- Lowest part of a two-axis drilling vise: it bolts to the machine table and guides a saddle lengthwise. Datum: middle of the top way face.
- Saddle: 124 mm long, with 9 mm rails that hook under a 60 degree dovetail, 64 mm across the face, 54 mm at the neck, 10 mm deep.
- Feed screw: 12 mm, axis 18 mm below the way face, reaching 201 mm in from the crank-end face. Its 15 mm flange, 3 mm thick, lies just inside that face. A bearing plate there takes two M5 bolts, 20 mm either side of the axis.
- Nut: a 24 mm post under the saddle, reaching 28.5 mm below the way face. It must travel 120 mm or more. It stands on a 28 mm pad of the saddle, which reaches 3 mm below the way face.
- Table: M10 T-bolts in slots 110 mm apart, sometimes M12 in a middle slot. Footprint 150 x 260 mm at most; height 40 mm at most.
- 1.5 kN downward, 300 N lengthwise; chips and oil; lifted by hand.
- 5,000 a year.

The base needs stiff ways, a free path for the nut and little weight. Grey iron, sand cast, gives all three at this volume; only the ways, end face, mounting face and washer seats are milled.

A 172 mm window lets the 24 mm post travel 148 mm. It is 38 mm wide, which leaves 8 mm of iron on each side of the dovetail's neck. Below it the underside is a pocket with side walls of about 5 mm and 7 degrees of draft, so the pattern draws easily. At 36 mm high, the base keeps the post 7.5 mm off the table. A groove 5 mm deep along the middle of the way face lets the saddle's 3 mm pad run past the window's ends.

The crank end has a 16 mm hole that passes the screw's flange. A 12.5 mm hole at the far end steadies the screw's tail loosely.

Six open 11 mm slots, three a side at 24 mm pitch, have their inner ends centred 55 mm from the middle to suit the table. A 13 mm slot at the far end takes the M12 bolt. The washer seats are milled flat, because the flange round them is left as cast; 7.5 mm of iron stays under them.

The part in FreeCAD (millimetres):

```python
"""Base, drawn upside down: z points down to the table, and the crank end lies at -y.
Origin: middle of the way face. The bolt slots take M10 T-bolts, the end slot M12."""

import FreeCAD as App
import Part
from FreeCAD import Vector
from math import degrees, radians, sqrt, tan

STOCK, DRAFT, CAST_R, EDGE_R = 3, 1.5, 3, 1.5  # castings: machining stock, draft, inside and outside radii
M5 = 5
DOVE_W, DOVE_NECK, DOVE_H, DOVE_ANGLE = 64, 54, 10, 60
FLANK = 1 / tan(radians(DOVE_ANGLE))
DOVE_TIP = DOVE_NECK / 2 + DOVE_H * FLANK
BASE_W, BASE_L, BASE_H, FLANGE_T = 110, 210, 36, 8.5
WALL_W, WALL_FOOT, WAY_L = 89, 85, 199
LUG_W, LUG_L, LUG_Y = 130, 86, -12
SLOT_W, SLOT_PITCH, SLOT_X = 11, 24, 55  # for M10 T-bolts, DIN 787
END_LUG_W, END_LUG_L, END_SLOT_W, END_SLOT_Y = 37, 18, 13, 112  # for an M12 T-bolt, DIN 787
SEAT_W, SEAT_L, SEAT_H, SEAT_R, END_SEAT_Y = 40, 100, 1, 11, 96  # milled seats for their washers, ISO 7089; only the end seat has room for DIN 6340
POCKET_W, POCKET_L, POCKET_H = 82, 188, 21
POCKET_Y, POCKET_R, POCKET_DRAFT = -3.5, 7, 7
WINDOW_W, WINDOW_L, RELIEF_W, RELIEF_H = 38, 172, 35, 5
LONG_AXIS, LONG_BOLTS, TAIL_HOLE = 18, 40, 12.5
FLANGE_HOLE = 16
RIB_H = 15
THROUGH = 300


def prism(plane, corners, mirrored=False):
    """Extrudes an outline to both sides of a plane.
    A polygon from corners (u, v) or (u, v, radius); mirrored adds the half at -u."""
    if mirrored:
        corners = corners + [(-u, *rest) for u, *rest in reversed(corners) if u]
    normal = Vector(0, 1, 0) if plane == "XZ" else Vector(1, 0, 0)

    def place(u, v):
        return Vector(u, 0, v) if plane == "XZ" else Vector(0, u, v)

    points = [place(c[0], c[1]) - normal * (THROUGH / 2) for c in corners]
    solid = Part.Face(Part.makePolygon(points + points[:1])).extrude(normal * THROUGH)
    for u, v, radius in (c for c in corners if len(c) == 3):
        edge = min(solid.Edges, key=lambda e: (e.CenterOfMass - place(u, v)).Length)
        solid = solid.makeFillet(radius, [edge])
    return solid


def block(width, length, low, high, x=0, y=0):
    """An upright box from z = low to high, centred on (x, y)."""
    return Part.makeBox(width, length, high - low, Vector(x - width / 2, y - length / 2, low))


def upright_edges(solid):
    return [e for e in solid.Edges if abs(e.tangentAt(e.FirstParameter).z) > 0.5]


def open_slot(width, length, low, high, x, y, angle):
    """A slot with its round end centred on (x, y), open toward the angle."""
    r = width / 2
    end = Part.Arc(Vector(0, r, low), Vector(-r, 0, low), Vector(0, -r, low)).toShape()
    sides = Part.makePolygon([Vector(0, -r, low), Vector(length, -r, low), Vector(length, r, low), Vector(0, r, low)])
    slot = Part.Face(Part.Wire([end] + sides.Edges)).extrude(Vector(0, 0, high - low))
    slot.rotate(Vector(0, 0, 0), Vector(0, 0, 1), angle)
    slot.translate(Vector(x, y, 0))
    return slot


def drafted(solid, draft, neutral):
    """Leans the sides of an upright solid, narrower toward -z; the outline holds at z = neutral."""
    low = min(v.Z for v in solid.Vertexes)
    high = max(v.Z for v in solid.Vertexes)
    slope = tan(radians(draft))
    top = max(solid.Faces, key=lambda f: f.CenterOfMass.z)
    sides, floor, roof = [], [], []
    for edge in top.OuterWire.OrderedEdges:
        first, last = edge.ParameterRange
        stations = (first, (first + last) / 2, last)
        points = [edge.valueAt(t) for t in stations]
        inward = [edge.tangentAt(t).cross(Vector(0, 0, 1)) for t in stations]
        if top.distToShape(Part.Vertex(points[1] + inward[1] * 0.01))[0] > 1e-4:
            inward = [n * -1 for n in inward]
        lower = [Vector(p.x, p.y, low) + n * ((neutral - low) * slope) for p, n in zip(points, inward)]
        upper = [Vector(p.x, p.y, high) + n * ((neutral - high) * slope) for p, n in zip(points, inward)]
        if isinstance(edge.Curve, Part.Circle):
            line = Part.LineSegment(lower[0], upper[0]).toShape()
            sides.append(line.revolve(edge.Curve.Center, edge.Curve.Axis, degrees(last - first)))
            floor.append(Part.Arc(*lower).toShape())
            roof.append(Part.Arc(*upper).toShape())
        else:
            sides.append(Part.Face(Part.makePolygon([lower[0], lower[2], upper[2], upper[0], lower[0]])))
            floor.append(Part.LineSegment(lower[0], lower[2]).toShape())
            roof.append(Part.LineSegment(upper[0], upper[2]).toShape())
    caps = [Part.Face(Part.Wire(floor)), Part.Face(Part.Wire(roof))]
    return Part.Solid(Part.Shell(sides + caps))


def drafted_block(width, length, radius, draft, low, high, neutral):
    """A block with round corners, narrower toward -z; width, length and radius hold at z = neutral."""
    slope = tan(radians(draft))
    foot, head = radius + (low - neutral) * slope, radius + (high - neutral) * slope
    x, y = width / 2 - radius, length / 2 - radius
    section = Part.Face(Part.makePolygon([
        Vector(0, 0, low), Vector(foot, 0, low), Vector(head, 0, high), Vector(0, 0, high), Vector(0, 0, low)]))
    pieces = []
    for angle, corner, run in (
        (0, Vector(x, y, 0), 2 * y),
        (90, Vector(-x, y, 0), 2 * x),
        (180, Vector(-x, -y, 0), 2 * y),
        (270, Vector(x, -y, 0), 2 * x),
    ):
        for piece in (
            section.revolve(Vector(0, 0, 0), Vector(0, 0, 1), 90),
            section.extrude(Vector(0, -run, 0)),
        ):
            piece.rotate(Vector(0, 0, 0), Vector(0, 0, 1), angle)
            piece.translate(corner)
            pieces.append(piece)
    return block(2 * x, 2 * y, low, high).multiFuse(pieces).removeSplitter().Solids[0]


def male_dovetail(body, plane):
    """Cuts flanks and shoulders. The way face lies at v = 0, the metal toward +v."""
    land = (DOVE_TIP - DOVE_W / 2) / FLANK
    return body.cut(prism(plane, [(DOVE_W / 2, -2 * RIB_H), (DOVE_W / 2, land), (DOVE_NECK / 2, DOVE_H),
                                  (BASE_W, DOVE_H), (BASE_W, -3 * RIB_H)], True))


def base_outside():
    top, under, shoulder = BASE_H + STOCK, BASE_H - FLANGE_T, DOVE_H - STOCK
    round_ends = [
        App.BoundBox(-SLOT_X - 1, LUG_Y - SLOT_PITCH - SLOT_W, -THROUGH,
                     SLOT_X + 1, LUG_Y + SLOT_PITCH + SLOT_W, THROUGH),
        App.BoundBox(-END_SLOT_W, END_SLOT_Y - 1, -THROUGH, END_SLOT_W, END_SLOT_Y + 1, THROUGH),
    ]
    plan = block(BASE_W, BASE_L + STOCK + 1, -STOCK, top, y=-(STOCK + 1) / 2).multiFuse([
        block(END_LUG_W, 2 * END_LUG_L, -STOCK, top, y=BASE_L / 2),
        block(LUG_W, LUG_L, -STOCK, top, y=LUG_Y),
    ]).removeSplitter()
    plan = plan.cut(open_slot(END_SLOT_W, END_LUG_L, -STOCK, top, 0, END_SLOT_Y, 90))
    for x, angle in ((-SLOT_X, 180), (SLOT_X, 0)):
        for y in (-SLOT_PITCH, 0, SLOT_PITCH):
            plan = plan.cut(open_slot(SLOT_W, LUG_W - 2 * SLOT_X, -STOCK, top, x, LUG_Y + y, angle))
    plan = plan.removeSplitter()
    corners = [e for e in upright_edges(plan) if not any(box.isInside(e.CenterOfMass) for box in round_ends)]
    plan = plan.makeFillet(EDGE_R, corners)
    return (
        drafted(plan, DRAFT, top)
        .common(prism("XZ", [
            (LUG_W, top), (LUG_W, under), (WALL_W / 2, under, CAST_R), (WALL_FOOT / 2, shoulder, EDGE_R),
            (DOVE_W / 2 + STOCK + 1, shoulder, CAST_R), (DOVE_W / 2 + STOCK, -STOCK, EDGE_R),
            (RELIEF_W / 2 + RELIEF_H, -STOCK), (RELIEF_W / 2, RELIEF_H, CAST_R)], True))
        .common(prism("YZ", [
            (-BASE_L, top), (-BASE_L / 2 - STOCK, DOVE_H + STOCK), (-WAY_L / 2, -STOCK), (WAY_L / 2, -STOCK),
            (BASE_L / 2 - 1, under, CAST_R), (BASE_L, under), (BASE_L, top)]))
    )


def base_hollow():
    """Pocket and window."""
    pocket = drafted_block(POCKET_W, POCKET_L, POCKET_R, POCKET_DRAFT,
                           BASE_H - POCKET_H, BASE_H + STOCK, BASE_H + STOCK)
    floor = min(pocket.Faces, key=lambda f: f.CenterOfMass.z)
    pocket = pocket.makeFillet(CAST_R, floor.Edges)
    pocket.translate(Vector(0, POCKET_Y, 0))
    window = drafted_block(WINDOW_W, WINDOW_L, CAST_R, DRAFT, 0, RELIEF_H + POCKET_H, RELIEF_H)
    return pocket.fuse(window)


part = (
    base_outside()
    .cut(base_hollow())
    .common(Part.makeBox(2 * LUG_W, 2 * BASE_L, BASE_H, Vector(-LUG_W, -BASE_L / 2, 0)))
)

# broken corners
leg = EDGE_R * sqrt(2)
for x in (-BASE_W / 2, BASE_W / 2):
    corner = Vector(x, -BASE_L / 2, BASE_H)
    diamond = Part.makePolygon([corner + Vector(*p) for p in (
        (leg, 0, 0), (0, leg, 0), (-leg, 0, 0), (0, -leg, 0), (leg, 0, 0))])
    part = part.cut(Part.Face(diamond).extrude(Vector(0, 0, -FLANGE_T)))
part = male_dovetail(part, "XZ")

# washer seats
seat_z = BASE_H - FLANGE_T + SEAT_H
for seat in (
    block(SEAT_W, SEAT_L, seat_z - BASE_H, seat_z, -(WALL_W + SEAT_W) / 2, LUG_Y),
    block(SEAT_W, SEAT_L, seat_z - BASE_H, seat_z, (WALL_W + SEAT_W) / 2, LUG_Y),
    block(SEAT_W, SEAT_W, seat_z - BASE_H, seat_z, 0, END_SEAT_Y + SEAT_W / 2),
):
    part = part.cut(seat.makeFillet(SEAT_R, upright_edges(seat)))

for x, diameter, depth in (
    (0, FLANGE_HOLE, BASE_L / 2),
    (0, TAIL_HOLE, THROUGH),
    (-LONG_BOLTS / 2, M5, BASE_L / 2),
    (LONG_BOLTS / 2, M5, BASE_L / 2),
):
    part = part.cut(Part.makeCylinder(diameter / 2, depth, Vector(x, -BASE_L / 2, LONG_AXIS), Vector(0, 1, 0)))

result = part.removeSplitter()
Part.show(result)
```
